- Holds a servo motor's stator, carries away its heat and keeps coolant spray out.
- Datum: the rear face; z runs forward, up is the connector side.
- End shields, 74 square with 7.5 bevels, stand 139 apart; each enters 4 mm with a 63.96 spigot. Four M4 tie screws run between them at (±29, ±29).
- Stator stack: 64.12 diameter, z 36 to 96, put in from the front and held by tightness alone. End windings: 59 diameter, 12 long.
- Two connectors on top at ±14.5, z 16.5: 16 mm openings for leads, and M3 screws on 19.8 squares reaching 3.5 deep.
- A flat lead sleeve, 3.8 wide, lies 29.6 to 31.4 above the axis from z 23 forward, in a notch in the stack's rim.
- The front shield's pin, a slotted spring pin ISO 8752 3 x 16, 10 proud, sits at (-20, -30.5) and sets the angle.
- 400 a year.

The outline is the same over all 139 mm, so I extrude it in 6063-T6, saw it to length and bore it. The alloy conducts heat well and the die is cheap.

The bore is 64 mm for stack and spigots, which leaves 5 mm of wall on the flats. The stack is 0.12 mm oversize and drops in when the housing is hot. Behind it the bore narrows to 62 mm, which gives the stack a square shoulder at z 36. The narrower bore also saves the connector screws: their holes are 5.3 mm deep and keep 0.9 mm of metal, where a 64 mm bore would cut into them. Blind holes let no water past the connectors' seals.

The lead sleeve stands higher than the 31 mm radius there, so a keyway 4 mm wide is broached up to 31.6. Tie screws get 4.5 mm holes right through the corners. The pin's hole is 3.1 mm, 11 mm deep. The spring pin doesn't slide into it: it is 3.3 to 3.5 mm across before it is driven, and its proud end springs open again and jams. So I ask the front shield's designer for a solid dowel instead, ISO 8734 3 m6 x 16, pressed 6 mm deep into a hole reamed to 2.99 mm. It stands 10 mm proud like the spring pin, is 3.008 mm across at most, and enters the 3.1 mm hole with 0.09 mm to spare.

The part in build123d (millimetres):

```python
"""Motor housing."""

import math
from build123d import *

EDGE = 0.5  # lead-in on every seat, spigot and shaft step
PITCH = {3: 0.5, 4: 0.7, 5: 0.8, 6: 1, 8: 1.25}
CLEAR = {3: 3.4, 4: 4.5, 6: 6.6, 8: 9}
MOTOR_W, BEVEL = 74, 7.5
ROUND_T = 9
NECK_L = 18
HOUSING_L = 139
X_HOUSING_FRONT = -ROUND_T - NECK_L
X_HOUSING = X_HOUSING_FRONT - HOUSING_L
X_CONNECTOR = -149.5
CONNECTOR_Y = 14.5
TIE_AT = 29
SOCKET_HOLES = 19.8
LEAD_WAY_D = 16
LEAD_WAY_L = 18
STATOR_D = 64
STATOR_SHOULDER_D = 62
NOTCH_W = 4
X_STACK = -130
SHIELD_SPIGOT_L = 4
SLEEVE_WAY_TO = 31.6  # a keyway in the housing, in line with the notch, takes the sleeve's rear end
CLOCK_PIN_L = 16
CLOCK_PIN_IN = 6
CLOCK_HOLE_D = 3.1  # slides over a solid 3 m6 dowel in the front shield; a spring pin would jam
CLOCK_HOLE_L = CLOCK_PIN_L - CLOCK_PIN_IN + 1
SOCKET_THREAD, SOCKET_CORE = 4.3, 5.3  # blind and flat-bottomed, so that no water passes the connectors' O-rings


def polar(radius, *angles):
    return [(radius * math.cos(math.radians(a)), radius * math.sin(math.radians(a))) for a in angles]


CORNERS = (45, 135, 225, 315)
TIE_SCREWS = polar(TIE_AT * math.sqrt(2), *CORNERS)
SOCKET_SCREWS = polar(SOCKET_HOLES / math.sqrt(2), *CORNERS)
CLOCK_PIN = (-20, -30.5)
CONNECTORS = [(side * CONNECTOR_Y, X_CONNECTOR - X_HOUSING) for side in (-1, 1)]
CONNECTOR_SCREWS = [(x + u, z + v) for x, z in CONNECTORS for u, v in SOCKET_SCREWS]
HOUSING_BORE = [(STATOR_D, SHIELD_SPIGOT_L + EDGE), (STATOR_SHOULDER_D, X_STACK - X_HOUSING), (STATOR_D, HOUSING_L)]


def contour(start, steps, side=1, edge=EDGE):
    """Points (radius, z) along a turned outside (side 1) or bore (side -1), with its outer corners chamfered."""
    radii = [-side * math.inf, *(d / 2 for d, _ in steps), -side * math.inf]
    points = []
    for before, r, after, (_, end) in zip(radii, radii[1:], radii[2:], steps):
        first, last = (min(edge, max(side * (r - other), 0)) for other in (before, after))
        points += [(r - side * first, start), (r, start + first), (r, end - last), (r - side * last, end)]
        start = end
    return [p for p, q in zip(points, [None, *points]) if q is None or math.dist(p, q) > 1e-6]


def half_section(outside, bore=None):
    """The face between a contour and a bore, or the axis, to be revolved."""
    inside = bore or [(0, outside[0][1]), (0, outside[-1][1])]
    points = [*outside, *reversed(inside)]
    with BuildSketch(Plane.XZ) as section:
        with BuildLine():
            Polyline(*[p for p, q in zip(points, [points[-1], *points]) if math.dist(p, q) > 1e-6], close=True)
        make_face()
    return section.sketch


def bevelled(width, height, bevel, up=0):
    with BuildSketch() as outline:
        with Locations((0, up)):
            Rectangle(width, height)
        chamfer(outline.vertices(), bevel)
    return outline.sketch


def drill_point(d):
    return d / 2 * math.tan(math.radians(20))


def drilled(d, depth):
    """A blind hole down from z = 0."""
    with BuildPart() as hole:
        revolve(half_section([(0, -depth - drill_point(d)), (d / 2, -depth), (d / 2, 0)]), Axis.Z)
    return hole.part


def from_front(points, z):
    return [Location((x, y, z)) for x, y in points]


def from_top(points, y):
    return [Location((x, y, z), (-90, 0, 0)) for x, z in points]


def housing_bore():
    """Chamfered at both mouths; the stator's shoulder stays square."""
    sharp = contour(0, HOUSING_BORE, -1, 0)
    chamfered = contour(0, HOUSING_BORE, -1)
    return [*chamfered[:2], *sharp[1:-1], *chamfered[-2:]]


with BuildPart() as housing:
    extrude(bevelled(MOTOR_W, MOTOR_W, BEVEL), HOUSING_L)
    revolve(half_section(housing_bore()), Axis.Z, mode=Mode.SUBTRACT)
    with BuildSketch():  # the keyway for the brake leads' sleeve
        Rectangle(NOTCH_W, SLEEVE_WAY_TO, align=(Align.CENTER, Align.MIN))
    extrude(amount=X_STACK - X_HOUSING, mode=Mode.SUBTRACT)
    with Locations(*TIE_SCREWS):
        Hole(CLEAR[4] / 2, HOUSING_L)
    with Locations(*from_front([CLOCK_PIN], HOUSING_L)):
        add(drilled(CLOCK_HOLE_D, CLOCK_HOLE_L), mode=Mode.SUBTRACT)
    with Locations(*from_top(CONNECTORS, MOTOR_W / 2)):
        Hole(LEAD_WAY_D / 2, LEAD_WAY_L)
    with Locations(*from_top(CONNECTOR_SCREWS, MOTOR_W / 2)):
        CounterBoreHole((3 - PITCH[3]) / 2, 3 / 2, SOCKET_THREAD, SOCKET_CORE)

result = housing.part
```
